Two ultrasonic eyes look out of a robot's chest, and they need a round bezel that lies flush with the curved skin. Take as origin the skin's point in the middle of the eyes.

The skin is 3 thick and gets a round window of 68.6. It falls back 2.9 at 42 to either side and 3.9 at 42 above; at 42 below it comes forward 2.5. The bezel goes in from behind. The sensor is one module: two transducers 18 across, 31 apart side by side, standing 14.5 out of a flat plate, 56 wide and 46 high. The plate has 3.2 holes 18 above and 18 below the middle. The transducers look straight ahead, and should end just behind the surface.

It sees light knocks only. Order 120 a year.

A face that curves both ways and a flat back at a fixed depth are awkward to cut but free to print, so I choose PA12 from powder, painted.

The back is a plane about 15.8 behind the skin's middle. With the module's plate against it, the transducers end about 1 mm below the surface at their centres and nearly flush at the outer edge, so nothing shades them. Their holes are 18.6, which leaves 0.3 all round, so the housing doesn't touch them.

The face is 68 across, 0.3 smaller than the window all round, and follows the skin exactly. Behind the skin a rim widens to 84. It follows the inner surface with a 0.1 gap for adhesive, so it sets the face flush. A knock pulls on that glue, over some 1,800 mm².

Two blind holes of 2.3, 9 deep, take self-tapping screws from behind. Nothing of them shows.

The model, in FreeCAD:

```python
"""Sonar disc, drawn where it sits in the robot: x runs to the robot's left, y to its rear, z up from the floor.
The brief's origin, the skin's point in the middle of the eyes, lies at (0, -269.8, 1039)."""

import math
import FreeCAD as App
import Part
from FreeCAD import Vector

WALL = 3                     # formed ABS
HULL = [(60, 244, 226), (225, 260, 245), (440, 276, 262), (700, 287, 273), (900, 291, 275), (1060, 286, 268), (1160, 274, 255),
        (1260, 248, 231), (1360, 203, 191), (1465, 139, 134), (1518, 99, 99), (1545, 76, 79)]    # height, half width, half depth
EYES_Z, EYES_D, EYES_APART = 1039, 68, 31


def smooth(rows, z):
    """The row at height z, on a smooth curve through the rows."""
    k = max(0, min(len(rows) - 2, sum(r[0] <= z for r in rows) - 1))
    rate = lambda i: [(q - p) / (rows[i + 1][0] - rows[i][0]) for p, q in zip(rows[i], rows[i + 1])]

    def slope(i):
        if i in (0, len(rows) - 1):
            return rate(min(i, len(rows) - 2))
        below, above = rows[i][0] - rows[i - 1][0], rows[i + 1][0] - rows[i][0]
        return [(p * above + q * below) / (below + above) for p, q in zip(rate(i - 1), rate(i))]

    h = rows[k + 1][0] - rows[k][0]
    t = (z - rows[k][0]) / h
    return [(1 + 2 * t) * (1 - t) ** 2 * a + t * (1 - t) ** 2 * h * p + t * t * (3 - 2 * t) * b + t * t * (t - 1) * h * q
            for a, b, p, q in zip(rows[k], rows[k + 1], slope(k), slope(k + 1))][1:]


def hull_at(z, angle):
    """The hull's outside at height z; angle runs from the nose (0) to the left side (90)."""
    a, b = smooth(HULL, z)
    return Vector(a * math.sin(math.radians(angle)), -b * math.cos(math.radians(angle)), z)


def normal(surface, z, angle):
    n = (surface(z, angle + 0.1) - surface(z, angle - 0.1)).cross(surface(z + 1, angle) - surface(z - 1, angle))
    n.normalize()
    return n


def under(surface, z, angle, depth):
    """The point at height z that lies depth under the surface."""
    h = z
    for _ in range(4):
        h = z + depth * normal(surface, h, angle).z
    p = surface(h, angle) - normal(surface, h, angle) * depth
    return Vector(p.x, p.y, z)


def lofted(surface, rows, depth, count, first, last, step):
    """A solid through even sections of the surface, depth under it, closed by a chord."""
    wires = []
    for i in range(count):
        z = rows[0][0] + (rows[-1][0] - rows[0][0]) * i / (count - 1)
        angles = range(first, last + 1, step)
        points = [under(surface, z, a, depth) for a in angles]
        curve = Part.BSplineCurve()
        curve.interpolate(Points=points, Parameters=[float(a) for a in angles])
        wires.append(Part.Wire([curve.toShape(), Part.makeLine(points[-1], points[0])]))
    return Part.makeLoft(wires, True, False, False, 8)


def hull(depth=0.0):
    return lofted(hull_at, HULL, depth, 19, -105, 105, 15)


GLUE = 0.1    # bond line


def grid(dx, dy, x=0, y=0):
    return [(x + i * dx / 2, y + j * dy / 2) for i in ((-1, 1) if dx else (0,)) for j in ((-1, 1) if dy else (0,))]


EYES_BACK, EYE_D, EYES_SCREWS = -254, 18, grid(0, 36)


def ahead(d, length=300, x=0, z=0):
    """A cylinder from the disc's back towards the front, x and z off the middle of the eyes."""
    return Part.makeCylinder(d / 2, length, Vector(x, EYES_BACK, EYES_Z + z), Vector(0, -1, 0))


face = ahead(EYES_D).common(hull())
rim = ahead(EYES_D + 16).common(hull(WALL + GLUE))
disc = face.fuse(rim).removeSplitter()
for spots, d, deep in ((grid(EYES_APART, 0), EYE_D + 0.6, 30), (EYES_SCREWS, 2.3, 9)):
    for x, z in spots:
        disc = disc.cut(ahead(d, deep, x, z))

result = disc
Part.show(result)
```
